Under the tail of our robot vacuum cleaner a cover closes the battery bay. It carries the battery and lets out part of the fan's air.

Heights are from the floor, y is rearward from the body's centre.
- The underside is at 14 and turns up at radius 148.5, to radius 160.6 at 33. The chassis has a seat 2.1 deep in it: ±72.7 wide from y = 98.4 to 105.9, then widening to ±84.8 at 113.9 and on to the rear, where it ends on the chamfer at a height of 32.
- At (±50.2, 121) the chassis has screw bosses with their faces at 26, in round holes 19.7 wide.
- The pack weighs 195 g and covers ±35 by y = 103 to 140. Its underside belongs at 20, where foam above holds it.
- Air enters under the pack from the front, over ±25.

Stay 10 above the floor and within radius 165. A hard landing of 10 g makes the pack press with 19 N. Lithium cells call for a fire-resistant material. Owners change the pack with a screwdriver. 100,000 a year.

The cells ask for a flame-retardant grade and the volume for moulding, so the cover is ABS V0 with a 2 mm skin that follows the underside and its chamfer, 0.3 inside the edge of its seat and 0.2 below the seat's top.

Two deep wells reach up to the bosses at 26. Each ends in a 2 mm seat for a 2.9 mm screw, so the heads stay far above the floor.

Four ribs hold the pack at 20 and keep a passage open beneath it. The air leaves through 24 slots, 1.8 wide, with about 5 cm² in all. They lie in a plinth that stands 2 mm below the skin.

In a 10 g landing each screw side carries 9.5 N, about 24 mm from the ribs. Across the slots some 35 mm of solid width remain: 230 N mm / 23 mm³ = 10 MPa, which ABS bears.

Behind, the plinth runs on over the chamfer to radius 159 at most. It rises there at 17°, to clear the floor when the robot's nose climbs. Four low bars give fingers a grip.

The part in build123d (millimetres):

```python
"""Battery cover."""

import functools
import math
from build123d import *

BODY_R = 161
WALL = 2
DRAFT = 0.6
FLOOR = 14  # underside of the chassis
INSIDE = FLOOR + WALL
FLOOR_R, BILGE_Z, SEAM = 148.5, 33, 46  # flat of the underside, top of its chamfer, joint of the shells
BIG, SMALL = 2.9, 2.2
CLEAR = {BIG: 3.2, SMALL: 2.5}
HATCH = [(72.4, 98.7), (72.4, 106), (84.5, 114), (84.5, 170)]
TAIL_R = (155, 159)
TAIL_RISE = 17
TAIL_HALF = 25
HATCH_WELLS, WELL_D, WELL_Z = [(50.2, 121), (-50.2, 121)], 15.5, 26
GRILLE, GRILLE_ROWS, GRILLE_PITCH = [(28, 110, 6), (56, 149)], [(10, 114, 127), (14, 131.5, 143)], 5
BAY_Y = (101.5, 141)
PACK_Z = 20


def step(start, length, angle):
    return (start[0] + length * math.cos(math.radians(angle)), start[1] + length * math.sin(math.radians(angle)))


SIDES = (1, -1)


def both(half):
    """A left half of an outline, followed by its mirror image."""
    return [*half, *((-x, *rest) for x, *rest in reversed(half))]


def rect(x0, x1, y0, y1, r=0):
    with BuildSketch() as sketch, Locations(((x0 + x1) / 2, (y0 + y1) / 2)):
        RectangleRounded(abs(x1 - x0), abs(y1 - y0), r) if r else Rectangle(abs(x1 - x0), abs(y1 - y0))
    return sketch.face()


def disc(at, d):
    with BuildSketch() as sketch, Locations(tuple(at)):
        Circle(d / 2)
    return sketch.face()


def slot(a, b, width):
    with BuildSketch() as sketch, Locations(((a[0] + b[0]) / 2, (a[1] + b[1]) / 2)):
        SlotCenterToCenter(math.dist(a, b), width, rotation=math.degrees(math.atan2(b[1] - a[1], b[0] - a[0])))
    return sketch.face()


def outline(corners):
    """A polygon; a third number rounds that corner."""
    with BuildSketch() as sketch:
        Polygon(*[corner[:2] for corner in corners], align=None)
        for x, y, r in (corner for corner in corners if len(corner) == 3):
            fillet(sketch.vertices().sort_by_distance((x, y, 0))[0], r)
    return sketch.face()


def merged(first, *others, less=(), within=None):
    """Outlines joined, with others taken away and the rest trimmed."""
    with BuildSketch() as sketch:
        add([first, *others])
        for face in less:
            add(face, mode=Mode.SUBTRACT)
        if within:
            add(within, mode=Mode.INTERSECT)
    return sketch.faces().sort_by(SortBy.AREA)[-1]


def pad(faces, z0, z1, draft=None, mode=Mode.ADD):
    """Extrudes outlines from z0 to z1. Walls over 3 high lean in by the draft."""
    angle, root = DRAFT * (abs(z1 - z0) > 3.01) if draft is None else draft, Plane((0, 0, z0), z_dir=(0, 0, z1 - z0))
    faces = [Pos(0, 0, z0) * face for face in (faces if isinstance(faces, list) else [faces])]
    if not angle:
        return extrude(faces, abs(z1 - z0), dir=root.z_dir, mode=mode)
    prisms = [Solid.extrude(face, (0, 0, z1 - z0)) for face in faces]
    return add([prism.draft(prism.faces() - prism.faces().filter_by(Plane.XY), root, angle) for prism in prisms], mode=mode)


def pocket(faces, z0, z1, draft=None):
    return pad(faces, z0, z1, draft, Mode.SUBTRACT)


def turned(section, at=(0, 0), mode=Mode.ADD):
    """Revolves a section (radius, z) about an upright axis."""
    face = outline(section) if isinstance(section, list) else section
    return revolve(Pos(*at) * (Plane.XZ * face), Axis((*at, 0), (0, 0, 1)), mode=mode)


def posts(places, d, root, tip, draft=None, mode=Mode.ADD):
    """Round posts that are d across at their tip."""
    high = abs(tip - root)
    flare = high * math.tan(math.radians(DRAFT * (high > 3.01) if draft is None else draft))
    planes = [Plane((*at[:2], root), z_dir=(0, 0, tip - root)) for at in places]
    add([Solid.make_cone(d / 2 + flare, d / 2, high, plane) if flare else Solid.make_cylinder(d / 2, high, plane) for plane in planes], mode=mode)


def holes(places, d, mouth, end, draft=0):
    posts(places, d, mouth, end, draft, Mode.SUBTRACT)


@functools.cache
def bilge(inset=0):
    """The chamfered underside, set in by inset."""
    with BuildPart() as form:
        turned([(0, FLOOR + inset), (FLOOR_R - 0.55 * inset, FLOOR + inset), (BODY_R - 0.4 - inset, BILGE_Z + 0.3 * inset), (BODY_R - inset, SEAM), (0, SEAM)])
    return form.part


def hatch_plan(grow=0):
    return outline(both([(x + grow, y - grow * (1, 0.5, 0.5, 0)[k]) for k, (x, y) in enumerate(HATCH)]))


@functools.cache
def hatch_skin(grow, inner, top):
    """All that lies outside the underside set in by inner, within the battery cover's outline and up to top."""
    with BuildPart() as form:
        pad(hatch_plan(grow), FLOOR, top)
        add(bilge(inner), mode=Mode.SUBTRACT)
    return form.part


def tail_form(inset=0):
    """The grille's plinth runs on over the chamfer, and farthest in the middle. It rises, to clear the floor when the nose climbs."""
    plinth = outline(both([*((x - inset, y) for x, y, *_ in GRILLE), (GRILLE[1][0] - inset, 170)]))
    reach = merged(disc((0, 0), 2 * (TAIL_R[0] - inset)), merged(rect(inset - TAIL_HALF, TAIL_HALF - inset, 0, 170), within=disc((0, 0), 2 * (TAIL_R[1] - inset))))
    with BuildPart() as form:
        pad(merged(plinth, less=[disc((0, 0), 2 * (FLOOR_R - 1 - inset))], within=reach), BILGE_Z - 1.2, FLOOR)
        toe = (FLOOR_R - 0.2 * inset, FLOOR + inset)
        tip = step(toe, 20, TAIL_RISE)
        turned([(0, toe[1]), toe, tip, (tip[0], SEAM), (0, SEAM)], mode=Mode.INTERSECT)
    return form.part


plinth = lambda inset: merged(outline(both([(x - inset, y + inset, *r) for x, y, *r in GRILLE])), within=disc((0, 0), 2 * (FLOOR_R - 0.3 - inset)))
with BuildPart() as cover:
    add(hatch_skin(0, WALL, BILGE_Z - 1.2))
    add(bilge(), mode=Mode.INTERSECT)
    add(tail_form() - bilge(1))
    add(tail_form(WALL), mode=Mode.SUBTRACT)
    pad(plinth(0), FLOOR, FLOOR - WALL, 30)
    pocket(plinth(1.5), INSIDE, FLOOR, 30)
    pad([rect(side * 25.5, side * 27, BAY_Y[0] + 6, BAY_Y[0] + 15) for side in SIDES], FLOOR, PACK_Z)
    pad([rect(side * 20, side * 30, GRILLE_ROWS[0][2] + 2, GRILLE_ROWS[1][1] - 1) for side in SIDES], FLOOR, PACK_Z)
    pocket([slot((x, y0 + 0.9), (x, y1 - 0.9), 1.8) for count, y0, y1 in GRILLE_ROWS for x in ((k - (count - 1) / 2) * GRILLE_PITCH for k in range(count))], FLOOR - WALL, FLOOR + 1)
    posts(HATCH_WELLS, WELL_D + 3.4, INSIDE, WELL_Z)
    holes(HATCH_WELLS, WELL_D - 0.4, FLOOR, WELL_Z - WALL, 1)
    holes(HATCH_WELLS, CLEAR[BIG], WELL_Z - WALL, WELL_Z)
    pad([slot((side * 43, y), (side * 59, y), 2.2) for side in SIDES for y in (102, 106)], FLOOR, FLOOR - 0.6, 30)

result = cover.part
```
